It shuts a pool robot's motor box against 40 kPa of water and carries the pump drive. In mm from the pump axis on the box's rim (x across, y down, z outward), the box's mouth spans x=±114, y=-35 to 72.5, with an O-ring round it and 3.5 screws at y=-43.5 (x=±21, ±60, ±100), y=81 (x=0, ±50, ±100) and x=±122.5 (y=18). Inside hang a pump motor on a plate at z=-3.5 (3.5 screws at x=±39, y=±20; 22 mm pilot ending at z=-0.5; 8 mm shaft), a board at z=-5 (2.9 screws at x=54.5 and 104.5, y=-24 and 62), a cable socket (16 across, reaching up to z=2 behind the plug; 2.9 screws at x=-90 and -62, y=10, z=-8) and a drying capsule 19.4 across and 15.5 long at x=-80, y=52 (3.5 screw with a washer at x=-66.7); outside come seals 20 and 22 across, 7 wide, a flow tube of 80.8 bore, a 14 mm plug at x=-76, y=10, z=10 (4.2 screws ±17 in y) and an M10 sensor at x=20, y=56. Yearly need: 30,000.

Every hole is a possible leak, so only the shaft, the plug and the sensor pass through inside the O-ring. The screws inside the ring end blind, in bosses that stand on through the plate where the holes need the depth.

The plate is 4 mm of glass-filled polypropylene, injection moulded. As a bare strip over the 107.5 mm mouth it would see about 22 MPa at full depth, and it bows. I therefore put everything that must stay in line with the pump shaft on this one part: the motor's bosses, a 28 mm boss for the two seals, and a ring 3 mm high that centres the flow tube.

Moulded bores shrink by an uncertain amount, so the motor's pilot doesn't rely on one. Six small ribs in a loose ring overlap the pilot by 0.05 mm each and crush to fit, which centres the shaft in its seals. A shallow rim on the underside locates the cover in the box.

CAD program (FreeCAD, mm):

```python
"""Motor cover."""

import math
import FreeCAD as App
import Part
from FreeCAD import Vector

PILOT, CLEAR, BOSS = 2.8, 3.9, 7.4  # for 3.5
SMALL_PILOT = 2.3
SMALL_BOSS = 6
DRAFT = 0.6
BLOCK_X = 113
BLOCK_Y = (-34, 71.5)
BLOCK_DEPTH = 94
BLOCK_R = 5
BLOCK_FLANGE = 13.5
BLOCK_COVER_T = 4
BLOCK_SCREWS = [(x, BLOCK_Y[0] - 9.5) for x in (-100, -60, -21, 21, 60, 100)] + [(x, BLOCK_Y[1] + 9.5) for x in (-100, -50, 0, 50, 100)] + [(x * (BLOCK_X + 9.5), 18) for x in (-1, 1)]
SEAL_W = 7
PUMP_SEAL = (8, 20, 22)
SEAL_LEAD = (0.4, 1.1)  # at the mouth of each seat
PUMP_PILOT_D = 22
PILOT_RIBS, PILOT_RIB_D, PILOT_CRUSH = 6, 1.6, 0.05  # crush ribs centre the pilot whatever the ring has shrunk to
PUMP_PLATE_Z = -3.5
PUMP_PLATE_SCREWS = [(x, y) for x in (-39, 39) for y in (-20, 20)]
PROPELLER_D = 78
GUIDE_BORE = PROPELLER_D + 2
BOARD_AT = (79.5, 19, -5)
BOARD_HOLES = [(x, y) for x in (-25, 25) for y in (-43, 43)]
PLUG_AT = (-76, 10)
PLUG_BORE = 14
PLUG_W = 26
PLUG_SCREW_PITCH = 34
SOCKET_Z = (-14, -8, 2)
SOCKET_SCREW_PITCH = 28
SENSOR_AT = (20, 56)
SENSOR_D = 10
DESICCANT_AT, DESICCANT, DESICCANT_SCREW = (-80, 52), (19.4, 15.5), (-66.7, 52)
UP, DOWN = Vector(0, 0, 1), Vector(0, 0, -1)


def tan(degrees):
    return math.tan(math.radians(degrees))


def rectangle(u0, u1, v0, v1):
    return [(u0, v0), (u1, v0), (u1, v1), (u0, v1)]


def inset(rounded, distance):
    """The outline moved inward, with its radii."""
    x0, x1, y0, y1, r = rounded
    return (x0 + distance, x1 - distance, y0 + distance, y1 - distance, max(r - distance, 0.4))


def outline(rounded, z):
    """A closed wire round a rectangle (x0, x1, y0, y1, radius) at height z."""
    x0, x1, y0, y1, r = rounded
    s = r * (1 - math.sqrt(0.5))
    curves = [
        Part.LineSegment(Vector(x0 + r, y0, z), Vector(x1 - r, y0, z)),
        Part.Arc(Vector(x1 - r, y0, z), Vector(x1 - s, y0 + s, z), Vector(x1, y0 + r, z)),
        Part.LineSegment(Vector(x1, y0 + r, z), Vector(x1, y1 - r, z)),
        Part.Arc(Vector(x1, y1 - r, z), Vector(x1 - s, y1 - s, z), Vector(x1 - r, y1, z)),
        Part.LineSegment(Vector(x1 - r, y1, z), Vector(x0 + r, y1, z)),
        Part.Arc(Vector(x0 + r, y1, z), Vector(x0 + s, y1 - s, z), Vector(x0, y1 - r, z)),
        Part.LineSegment(Vector(x0, y1 - r, z), Vector(x0, y0 + r, z)),
        Part.Arc(Vector(x0, y0 + r, z), Vector(x0 + s, y0 + s, z), Vector(x0 + r, y0, z)),
    ]
    return Part.Wire([c.toShape() for c in curves])


def prism(rounded, start, end, draft=0):
    """An outline drawn from start to end; with draft it narrows toward the end."""
    if draft:
        narrowed = inset(rounded, abs(end - start) * tan(draft))
        return Part.makeLoft([outline(rounded, start), outline(narrowed, end)], True, True)
    return Part.Face(outline(rounded, start)).extrude(Vector(0, 0, end - start))


def block(x0, x1, y0, y1, z0, z1):
    return Part.makeBox(x1 - x0, y1 - y0, z1 - z0, Vector(x0, y0, z0))


def peg(at, way, d, length, draft=0):
    """A round pin, boss or hole; with draft it narrows along its way."""
    if draft:
        return Part.makeCone(d / 2, d / 2 - length * tan(draft), length, Vector(*at), way)
    return Part.makeCylinder(d / 2, length, Vector(*at), way)


def pilot(at, way, d, length):
    """A cored hole for a thread-forming screw, d across where the thread grips."""
    return peg(at, way, d + 0.1, length, DRAFT)


def turned(profile):
    """A profile of (radius, z) corners revolved about z."""
    points = [Vector(r, 0, z) for r, z in profile]
    return Part.Face(Part.makePolygon(points + points[:1])).revolve(Vector(0, 0, 0), UP, 360)


def around(shape, count, start=0):
    return [shape.rotated(Vector(0, 0, 0), UP, start + 360 * k / count) for k in range(count)]


BLOCK_FLOOR = (-BLOCK_X, BLOCK_X, *BLOCK_Y, BLOCK_R)
BLOCK_MOUTH = inset(BLOCK_FLOOR, -BLOCK_DEPTH * tan(DRAFT))


def stepped_seat(bores, ends):
    """Bores one above the other from z = 0, drawn on past the last end; each has a lead-in at its mouth."""
    flare, length = SEAL_LEAD
    profile = [(0, 0)]
    for d, start, end in zip(bores, (0, *ends), ends):
        profile += [(d / 2, start), (d / 2, end - length), (d / 2 + flare, end)]
    return turned(profile + [(profile[-1][0], ends[-1] + 15), (0, ends[-1] + 15)])


def board_screws():
    return [(BOARD_AT[0] + x, BOARD_AT[1] + y) for x, y in BOARD_HOLES]


def plug_screws():
    return [(PLUG_AT[0], PLUG_AT[1] + way * PLUG_SCREW_PITCH / 2) for way in (-1, 1)]


def socket_screws():
    return [(PLUG_AT[0] + way * SOCKET_SCREW_PITCH / 2, PLUG_AT[1]) for way in (-1, 1)]


PLUG_SEAT, PUMP_SEAL_Z = 10, BLOCK_COVER_T

t = BLOCK_COVER_T
spigot = prism(inset(BLOCK_MOUTH, 0.25), 0, -3, draft=3).cut(prism(inset(BLOCK_MOUTH, 2.4), 0, -4))
r, mouth, rib_r = PUMP_PILOT_D / 2 + 0.35, PUMP_PLATE_Z + 0.3, PILOT_RIB_D / 2
crush_rib = turned([(0, 0), (rib_r, 0), (rib_r, mouth + 1.4), (rib_r - 0.5, mouth + 0.6), (0, mouth + 0.6)]).translated(Vector(PUMP_PILOT_D / 2 - PILOT_CRUSH + rib_r, 0, 0))

cover = prism(inset(BLOCK_FLOOR, -BLOCK_FLANGE), 0, t)
cover = cover.multiFuse([spigot, turned(rectangle(DESICCANT[0] / 2 + 0.2, DESICCANT[0] / 2 + 2, -3, 0)).translated(Vector(*DESICCANT_AT, 0))])
cover = cover.fuse(peg((*DESICCANT_SCREW, 0), DOWN, BOSS - 0.5, DESICCANT[1], DRAFT).cut(pilot((*DESICCANT_SCREW, -DESICCANT[1]), UP, PILOT, DESICCANT[1])))
cover = cover.multiFuse([peg((0, 0, t), UP, PUMP_SEAL[2] + 6, 2 * SEAL_W + 0.5, DRAFT), turned(rectangle(GUIDE_BORE / 2 - 2.6, GUIDE_BORE / 2 + 0.05, t, t + 3))])  # seal housing; register for the flow guide
cover = cover.multiFuse([turned([(r, 0), (r + 2.5, 0), (r + 2.4, mouth), (r + 0.4, mouth), (r, mouth + 0.6)]), *around(crush_rib, PILOT_RIBS)])  # the motor's pilot centres its shaft in the seals
cover = cover.multiFuse([peg((x, y, 0), DOWN, SMALL_BOSS + 0.2, -SOCKET_Z[1], DRAFT).cut(pilot((x, y, SOCKET_Z[1]), UP, SMALL_PILOT, -SOCKET_Z[1])) for x, y in socket_screws()])
cover = cover.multiFuse([block(x - 1.2, x + 1.2, BLOCK_Y[0] - 3, BLOCK_Y[1] + 3, t, t + 3) for x in (-106, -54, 66, 92)])
cover = cover.multiFuse([peg((x, y, PUMP_PLATE_Z), UP, BOSS, 14.5) for x, y in PUMP_PLATE_SCREWS] + [peg((x, y, BOARD_AT[2]), UP, SMALL_BOSS, 11.5) for x, y in board_screws()])
cover = cover.multiFuse([peg((*PLUG_AT, t), UP, PLUG_W, PLUG_SEAT - t, DRAFT), *(peg((x, y, -4), UP, 9, PLUG_SEAT + 4) for x, y in plug_screws())])
cover = cover.removeSplitter()

cover = cover.cut([pilot((x, y, PUMP_PLATE_Z), UP, PILOT, 12.2) for x, y in PUMP_PLATE_SCREWS] + [pilot((x, y, BOARD_AT[2]), UP, SMALL_PILOT, 9.2) for x, y in board_screws()])
cover = cover.cut([stepped_seat([d - 0.05 for d in PUMP_SEAL[1:]], (SEAL_W, 2 * SEAL_W + 0.5)).translated(Vector(0, 0, PUMP_SEAL_Z)), *(pilot((x, y, PLUG_SEAT), DOWN, 3.4, 11.5) for x, y in plug_screws())])
cover = cover.cut(peg((*PLUG_AT, 0), UP, PLUG_W - 8, PLUG_SEAT - t, 1))
cover = cover.cut(block(GUIDE_BORE / 2 + 0.1, GUIDE_BORE / 2 + 4, -2.5, 2.5, t - 0.8, t))  # room for the scar of the flow guide's gate
for spots, d in ((BLOCK_SCREWS, CLEAR), ([(0, 0)], PUMP_SEAL[0] + 1.5), ([PLUG_AT], PLUG_BORE), ([SENSOR_AT], SENSOR_D + 0.3)):
    cover = cover.cut([peg((x, y, -20), UP, d, 50) for x, y in spots])

result = cover
Part.show(result)
```
